We need the back panel of a fingerless right-hand glove that buzzes the digits. Datum: middle of the controller's underside, x to the thumb, y to the wrist, z up. The skin's crown lies 4 mm below it.

The panel follows our size 9 hand form. It meets the palm on the plane through (0, 0, -23) with normal (-1, -1, 10). Gussets 4 mm wide end at (-30.5, -56), (-5, -64) and (21.5, -57), on a plane through the datum tipped 15° down toward the fingers.

A 42 mm square fastener under the controller brings up to 100 N. Motors hang under the finger roofs at x, y = (-43.5, -61), (-17, -81), (11.5, -78) and (42.5, -71.5). Each one's wire pair, 2.3 mm wide, enters from outside about 15.5 mm behind it.

The cuff ends near y = 76 and closes on 178 mm, yet knuckles 97 mm wide must pass. Twenty a year.

The panel has to follow a hand that curves both ways, and put four wire entries in the right places. I use 1 mm stretch fabric, set on the heated hand form. Cutting it flat and letting it stretch would be cheaper, but the entries would then move with the sewing.

After forming, the wire slits are punched and the outline is knifed out. Each slit is 6 x 3.2 mm, turned along its wire, so a 2.3 mm pair has nearly 0.5 mm at each side.

Three gaps of 4 mm take the gussets. A slit 3 mm wide runs from behind the controller's fastener to the cuff and opens to let the knuckles through. It starts clear of the fastener, so that square stays whole. There, 100 N over 42 x 42 mm is only 0.06 MPa, so the cloth needs no backing.

The model, in CadQuery:

```python
"""Glove back."""

import math
import cadquery as cq

HAND = [
    (-108, -58, 69, 6, (-47, -41, -68), (-14, -26, -51), (16, -25, -50), (53, -27, -50)),
    (-90, -56, 62, 6, (-45, -33, -60), (-16, -19, -46), (13, -18, -44), (47, -20, -45)),
    (-74, -54, 57, 6, (-43, -26, -53), (-18, -13, -42), (11, -11, -40), (42, -14, -41)),
    (-58, -52, 51, 5, (-42, -20, -47), (-20, -8, -38), (9, -6, -36), (36, -9, -37)),
    (-42, -50, 47, 2, (-38, -15, -41), (-19, -5, -33), (6, -3, -32), (31, -5, -34)),
    (-22, -49, 44, 0, (-35, -6, -39), (-19, -4, -36), (3, -4, -36), (26, -4, -38)),
    (0, -50, 45, 0, (-35, -6, -41), (-19, -4, -43), (1, -4, -46), (24, -4, -53)),
    (22, -47, 41, 0, (-32, -7, -43), (-19, -4, -45), (0, -4, -48), (20, -4, -52)),
    (42, -42, 29, 0, (-26, -5, -41), (-15, -1, -45), (-4, 0, -46), (12, -3, -43)),
    (54, -42, 24, 0, (-28, -2, -38), (-17, 2, -42), (-7, 3, -43), (8, 0, -40)),
    (70, -46, 20, 0, (-32, 1, -35), (-21, 5, -39), (-11, 6, -40), (4, 3, -37)),
    (86, -50, 16, 0, (-36, 4, -32), (-25, 8, -36), (-15, 9, -37), (0, 6, -34)),
]
FULLNESS = 2.4  # of the hand's edges; 2 is an ellipse
PALM_GROOVE = 0.8  # of the groove on the back
HAND_SECTIONS = 25
SIDE_SEAM = cq.Plane(origin=(0, 0, -23), xDir=(10, 0, 1), normal=(-1, -1, 10))  # between back and palm
CLOTH = 1  # back, palm and thumb stall
LYCRA = 0.5  # gussets and motor covers
DROOP = 15
PATTERN = cq.Plane(
    origin=(0, 0, 0),
    xDir=(1, 0, 0),
    normal=(0, -math.sin(math.radians(DROOP)), math.cos(math.radians(DROOP))),
)
FAR = 100  # past the glove
CROTCHES = [((-30.5, -56), 0), ((-5, -64), 6), ((21.5, -57), 16)]  # place and heading of the gaps between the stalls
GAP = 4
MOUTHS = [((-43, -75), -10), ((-16, -92), 0), ((13, -89), 3), ((44, -82), 17)]
CUFF = cq.Plane(origin=(0, 76, 6), xDir=(1, 0, 0), normal=(0, 10, -1))
VENT_AT, VENT_WIDTH = (3, 27), 3  # the slit that lets the hand in
MOTOR_H = 3.4
MOTOR_PAD = 1
SHIM = 0.5
BEAD_END = 9.4
CORE_Z = 0.9  # of a pair on the tab
SLIT_X = 15.5
MOTORS = [((-43.5, -61), -4), ((-17, -81), 7), ((11.5, -78), 9), ((42.5, -71.5), 15)]  # place and heading under the stalls' roofs
COVER_BACK = 10
COVER_FLAT = 9.8
COVER_BEND = 0.5
COVER_FLAP = 3
COVER_RISE, COVER_SIDE, COVER_FALL = 80, 1.8, 108
TAIL_W, TAIL_RISE, TAIL_RAMP, TAIL_FLAP = 8, 30, 7.6, 4  # the ramp that leads the finger over slit, bead and motor
IN_SLIT, LIE = 0.5, 0.6  # of a core's middle, over the skin and over what it lies on
ON_BACK = CLOTH + LIE
SLIT_L, SLIT_W = 6, 3.2
LOOP_END = (-44, -42)  # of the little finger's pair, measured round the hand's edge
WAYS = [(-19.5, -63, 2.4), (7.5, -60.5, 2.2), (41.5, -55, 2.8)]  # the other pairs' last points before their slits (x, y, height over the skin)


def through(xs, ys, x):
    """The value at x of a curve through the points that never overshoots them, and runs on straight at its ends."""
    rates = [(b - a) / (q - p) for p, q, a, b in zip(xs, xs[1:], ys, ys[1:])]
    slopes = [rates[0], *(2 * p * q / (p + q) if p * q > 0 else 0 for p, q in zip(rates, rates[1:])), rates[-1]]
    if not xs[0] < x < xs[-1]:
        end = 0 if x <= xs[0] else -1
        return ys[end] + slopes[end] * (x - xs[end])
    k = max(i for i, p in enumerate(xs) if p <= x)
    step = xs[k + 1] - xs[k]
    t = (x - xs[k]) / step
    return (1 + 2 * t) * (1 - t) ** 2 * ys[k] + t * (1 - t) ** 2 * step * slopes[k] + t * t * (3 - 2 * t) * ys[k + 1] + t * t * (t - 1) * step * slopes[k + 1]


def hand_row(y):
    columns = zip(*[(*row[1:4], *row[4], *row[5], *row[6], *row[7]) for row in HAND])
    left, right, groove, *digits = (through([row[0] for row in HAND], column, y) for column in columns)
    return left, right, groove, digits[0::3], digits[1::3], digits[2::3]


def skin(x, y, side=1):
    """The point of the hand's back (side 1) or palm (side -1) at x, y."""
    left, right, groove, xs, backs, palms = hand_row(y)
    back, palm = through(xs, backs, x), through(xs, palms, x)
    out = min(max((xs[0] - x) / (xs[0] - left), (x - xs[-1]) / (right - xs[-1]), 0), 1)
    dip = sum(math.sin(math.pi * (x - a) / (b - a)) ** 2 for a, b in zip(xs, xs[1:]) if a < x < b)
    half = (back - palm) / 2 * (1 - out**FULLNESS) ** (1 / FULLNESS) - groove * dip * (0.4 + 0.6 * dip) * (1 if side > 0 else PALM_GROOVE)
    return cq.Vector(x, y, (back + palm) / 2 + side * half)


def outward(x, y):
    return (skin(x + 0.5, y) - skin(x - 0.5, y)).cross(skin(x, y + 0.5) - skin(x, y - 0.5)).normalized()


def over(x, y, height):
    return skin(x, y) + outward(x, y) * height


def draped(across, y):
    """The point of the skin past the little finger's crown, where across is measured round the hand's edge."""
    left, _, _, xs, _, _ = hand_row(y)
    crown = xs[0]
    side = cq.Wire.makePolygon([skin(crown + (left - crown) * math.sin(math.radians(turn)), y) for turn in range(91)])
    return side.positionAt(abs(across - crown) / side.Length())


def hand_ring(y):
    """Points round the hand, from the middle of the palm."""
    left, right, _, xs, _, _ = hand_row(y)
    edge = [(1 + math.tan(math.radians(turn)) ** FULLNESS) ** (-1 / FULLNESS) for turn in range(0, 90, 15)]
    across = [xs[0] + (left - xs[0]) * e for e in edge]
    across += [a + (b - a) * k / 8 for a, b in zip(xs, xs[1:]) for k in range(8)]
    across += [xs[-1] + (right - xs[-1]) * e for e in (0, *edge[::-1])]
    middle = len(across) // 2
    return [skin(x, y, -1) for x in across[middle:0:-1]] + [skin(x, y) for x in across] + [skin(x, y, -1) for x in across[-2:middle:-1]]


def hand(level):
    """The hand, grown by level: each ring grows in its plane so that the skin moves out by level."""
    front, rear = HAND[0][0], HAND[-1][0]
    rings = [hand_ring(front + (rear - front) * k / (HAND_SECTIONS - 1)) for k in range(HAND_SECTIONS)]
    wires = []
    for i, ring in enumerate(rings):
        before, after = rings[max(i - 1, 0)], rings[min(i + 1, len(rings) - 1)]
        points = []
        for j, point in enumerate(ring):
            normal = (ring[(j + 1) % len(ring)] - ring[j - 1]).cross(after[j] - before[j]).normalized()
            normal = cq.Vector(normal.x, 0, normal.z)
            points.append(point + normal * (level / normal.dot(normal)))
        spline = cq.Edge.makeSpline(points, periodic=True, parameters=list(range(len(ring) + 1)))
        wires.append(cq.Wire.assembleEdges([spline]))
    return cq.Workplane(obj=cq.Solid.makeLoft(wires))


def layer(under, top):
    """A skin between two levels over the hand's back, down to the side seam."""
    upper = cq.Workplane(SIDE_SEAM).rect(4 * FAR, 4 * FAR).extrude(2 * FAR)
    return hand(top).cut(hand(under)).intersect(upper)


def ahead(heading):
    return cq.Vector(math.sin(math.radians(heading)), -math.cos(math.radians(heading)), 0)


def beyond(at, heading, distance):
    """The place so far ahead of another."""
    point = cq.Vector(*at) + ahead(heading) * distance
    return point.x, point.y


def sheet():
    """The workplane on which the pattern's prisms stand."""
    return cq.Workplane(PATTERN).workplane(offset=-FAR)


def finger_strip(k, start, end):
    """The part of finger k's lane, between the middles of its two gaps, from start to end ahead of its mouth."""
    borders = [((-FAR, 0), 0), *CROTCHES, ((FAR, 0), 0)]
    (a, left), (b, right) = borders[k], borders[k + 1]
    at, heading = MOUTHS[k]
    lane = sheet().polyline([beyond(a, left, 1.5 * FAR), beyond(b, right, 1.5 * FAR), b, a]).close().extrude(2 * FAR)
    x, y = beyond(at, heading, (start + end) / 2)
    strip = (
        sheet()
        .pushPoints([cq.Location((x, y, 0), (0, 0, 1), heading)])
        .rect(FAR, end - start)
        .extrude(2 * FAR)
    )
    return lane.intersect(strip)


def flap_middle(level, rise, side, fall, flap):
    """The cover's cloth is flat under the motor, goes up to the roof, and out into a flap. This is the flap's middle, on the face that is sewn to the roof."""
    bend = COVER_BEND + LYCRA / 2
    wall, out = math.radians(-rise), math.radians(fall - rise)
    x, y = level, MOTOR_H + LYCRA / 2
    x, y = x - bend * math.sin(wall), y - bend * (1 - math.cos(wall))
    x, y = x + side * math.cos(wall), y + side * math.sin(wall)
    x, y = x + bend * (math.sin(out) - math.sin(wall)), y + bend * (math.cos(wall) - math.cos(out))
    x, y = x + flap / 2 * math.cos(out), y + flap / 2 * math.sin(out)
    return x + LYCRA / 2 * math.sin(out), y - LYCRA / 2 * math.cos(out)


COVER_WING = (COVER_FLAT / 2, COVER_RISE, COVER_SIDE, COVER_FALL, COVER_FLAP)
COVER_TAIL = (COVER_BACK + 1, TAIL_RISE, TAIL_RAMP, TAIL_RISE, TAIL_FLAP)


def motor_seat(k):
    """Where a motor lies when the three flaps of its cover lie on the stall's roof: z points toward the finger, x toward the wrist."""
    at, heading = MOTORS[k]
    crown, normal = skin(*at), outward(*at)
    rear = (skin(*beyond(at, heading, -1)) - crown).normalized()

    def roof(along, across):
        point = crown + rear * along + rear.cross(normal) * across
        for _ in range(20):
            point = point + normal * ((skin(point.x, point.y) - point).z * outward(point.x, point.y).z / 2)
        return point

    wing_x, wing_y = flap_middle(*COVER_WING)
    tail_x, tail_y = flap_middle(*COVER_TAIL)
    left, right = roof(0, -wing_x), roof(0, wing_x)
    across = (right - left).normalized()
    back = (roof(tail_x, -TAIL_W / 2) + roof(tail_x, TAIL_W / 2) - left - right) * 0.5
    back = back - across * back.dot(across)
    tilt = -math.atan2(wing_y - tail_y, tail_x)
    back = back * math.cos(tilt) + across.cross(back) * math.sin(tilt)
    up = back.cross(across).normalized()
    return cq.Plane(origin=(left + right) * 0.5 - up * wing_y, xDir=back, normal=up)


def slit(k):
    """A slit is punched along the wire where finger k's pair passes through the glove."""
    seat = motor_seat(k)
    if k == 0:
        before = over(draped(*LOOP_END).x, LOOP_END[1], ON_BACK)
    else:
        before = over(*WAYS[k - 1])
    under = seat.toWorldCoords((SLIT_X, 0, -MOTOR_PAD - SHIM))
    point = over(under.x, under.y, IN_SLIT)
    bead = seat.toWorldCoords((BEAD_END, 0, CORE_Z))
    come, go = point - before, bead - point
    way = come * (go.Length / come.Length) + go * (come.Length / go.Length)
    at, along = PATTERN.toLocalCoords(point), PATTERN.toLocalCoords(way)
    return (
        sheet()
        .pushPoints([(at.x, at.y)])
        .slot2D(SLIT_L, SLIT_W, math.degrees(math.atan2(along.y, along.x)))
        .extrude(2 * FAR)
    )


def back_pattern():
    """The outline of the back, with its vent and slits, as a prism through the hand."""
    pattern = sheet().rect(1.5 * FAR, 2 * FAR).extrude(2 * FAR)
    for k in range(len(MOUTHS)):
        pattern = pattern.cut(finger_strip(k, 0, FAR / 2))
    for at, heading in CROTCHES:
        gap = sheet().pushPoints([beyond(at, heading, FAR / 2)]).slot2D(FAR + GAP, GAP, 90 + heading).extrude(2 * FAR)
        pattern = pattern.cut(gap)
    vent = (
        sheet()
        .pushPoints([(VENT_AT[0], VENT_AT[1] + FAR / 2)])
        .slot2D(FAR + VENT_WIDTH, VENT_WIDTH, 90)
        .extrude(2 * FAR)
    )
    pattern = pattern.cut(vent)
    for k in range(len(MOTORS)):
        pattern = pattern.cut(slit(k))
    return pattern


past_cuff = cq.Workplane(CUFF).rect(4 * FAR, 4 * FAR).extrude(FAR)
result = layer(0, CLOTH).intersect(back_pattern()).cut(past_cuff)
```
